- Holds a motor pod on the end of a drone's arm. Six per drone, 600 a year.
- Datum: motor axis crossing the tube's axis; x outward along the tube, z up.
- Tube: carbon, 40 mm outside, ending at x = 28. It has 18 mm holes above and below at x = −36 for the motor's leads, and 4.1 mm holes on both sides at x = 21.
- Pod: 60 mm wide, with a 1 mm floor plate whose underside is at z = 23.5. Above it are M4 threads at x = −22 and 14, y = ±26, reached from below.
- Loads: 250 N thrust upward, and 15 N·m that tries to tip the rotor in any direction. The motor must stay upright.
- The pod has to come off with hand tools.
- Vibration, rain, pesticide.

The section is the same along the whole clamp, and 600 a year at 76 mm need about 46 m of it. So it is an extruded 6063-T6 profile, sawn and then drilled and milled.

The 40.1 mm bore has a 3 mm wall and is slit below. Two M4 screws through the lugs pinch it on the carbon without a point load. Friction alone shouldn't hold the motor upright, so an M4 set screw on each side enters the tube's hole: 15 N·m over 40 mm is 375 N a screw.

The top is a flange 60 mm wide and 4 mm thick, as wide as the pod. The pod's screws pass up through it, and 8 mm flutes in the flanks make room for their heads and the key. Two 6.5 mm chambers take the solid metal out of the upper corners and leave walls of 1.5 mm or more. An 18 mm hole lets the leads through. The lugs end in a wider foot, which is cut back at the inner end.

The model, in CadQuery:

```python
"""Pod clamp."""

import cadquery as cq

TUBE_D = 40
CLEAR = {3: 3.4, 4: 4.5, 5: 5.5, 6: 6.6}
SLIT = 2
CLAMP_X, CLAMP_TOP, CLAMP_W, CLAMP_BORE, CLAMP_WALL = (-48, 28), 23.5, 48, 40.1, 3
LUG_W, LUG_BOTTOM, LUG_FOOT, LUG_STEP = 16, -42, (34, 2.5), (-32, -26)
CLAMP_PINCH, CLAMP_HOLES = [(-20, -31), (16, -31)], [(x, y) for x in (-22, 14) for y in (-26, 26)]
CLAMP_FLANGE, CLAMP_FLUTE = 4, 8  # the housing's screws go up the flutes in the flanks, and through the flange
CLAMP_CHAMBERS = [(-17.2, 18.3), (17.2, 18.3)]
CHAMBER_D = 6.5
LEAD_X = -36
LEAD_D = 18
KEY_X = 21
POD_W = 60


def clamp_section():
    """As extruded; the slit is sawn afterwards."""
    return (
        cq.Sketch()
        .circle(CLAMP_BORE / 2 + CLAMP_WALL)
        .push([(0, (CLAMP_TOP - 5) / 2)])
        .rect(CLAMP_W, CLAMP_TOP + 5)
        .push([(0, CLAMP_TOP - CLAMP_FLANGE / 2)])
        .rect(POD_W, CLAMP_FLANGE)
        .push([(0, LUG_BOTTOM / 2)])
        .rect(LUG_W, -LUG_BOTTOM)
        .push([(0, LUG_BOTTOM + LUG_FOOT[1] / 2)])
        .rect(*LUG_FOOT)
        .push(CLAMP_CHAMBERS)
        .circle(CHAMBER_D / 2, mode="s")
        .push([(0, 0)])
        .circle(CLAMP_BORE / 2, mode="s")
        .reset()
        .clean()
    )


def make_pod_clamp():
    clamp = (
        cq.Workplane("YZ", origin=(CLAMP_X[0], 0, 0))
        .placeSketch(clamp_section())
        .extrude(CLAMP_X[1] - CLAMP_X[0])
    )
    step = cq.Workplane("XY", origin=(CLAMP_X[0], 0, LUG_BOTTOM)).box(
        LUG_STEP[0] - CLAMP_X[0], CLAMP_W, LUG_STEP[1] - LUG_BOTTOM, centered=(False, True, False)
    )
    slit = cq.Workplane("XY", origin=(0, 0, LUG_BOTTOM)).box(
        -4 * CLAMP_X[0], SLIT, -LUG_BOTTOM, centered=(True, True, False)
    )
    lead = cq.Workplane("XY", origin=(LEAD_X, 0, 0)).circle(LEAD_D / 2).extrude(CLAMP_TOP)
    clamp = clamp.cut(step).cut(slit).cut(lead)

    flange = cq.Workplane("XY", origin=(0, 0, CLAMP_TOP - CLAMP_FLANGE)).pushPoints(CLAMP_HOLES)
    clamp = clamp.cut(flange.circle(CLEAR[4] / 2).extrude(CLAMP_FLANGE))
    clamp = clamp.cut(flange.circle(CLAMP_FLUTE / 2).extrude(-TUBE_D, combine=False))

    # clearance on the +Y side of the slit, thread core on the -Y side
    clamp = clamp.cut(cq.Workplane("XZ").pushPoints(CLAMP_PINCH).circle(CLEAR[4] / 2).extrude(-LUG_W))
    clamp = clamp.cut(cq.Workplane("XZ").pushPoints(CLAMP_PINCH).circle(4 / 2).extrude(LUG_W))

    key = cq.Workplane("XZ").center(KEY_X, 0).circle(4 / 2).extrude(CLAMP_W / 2, both=True)
    return clamp.cut(key)


result = make_pod_clamp()
```
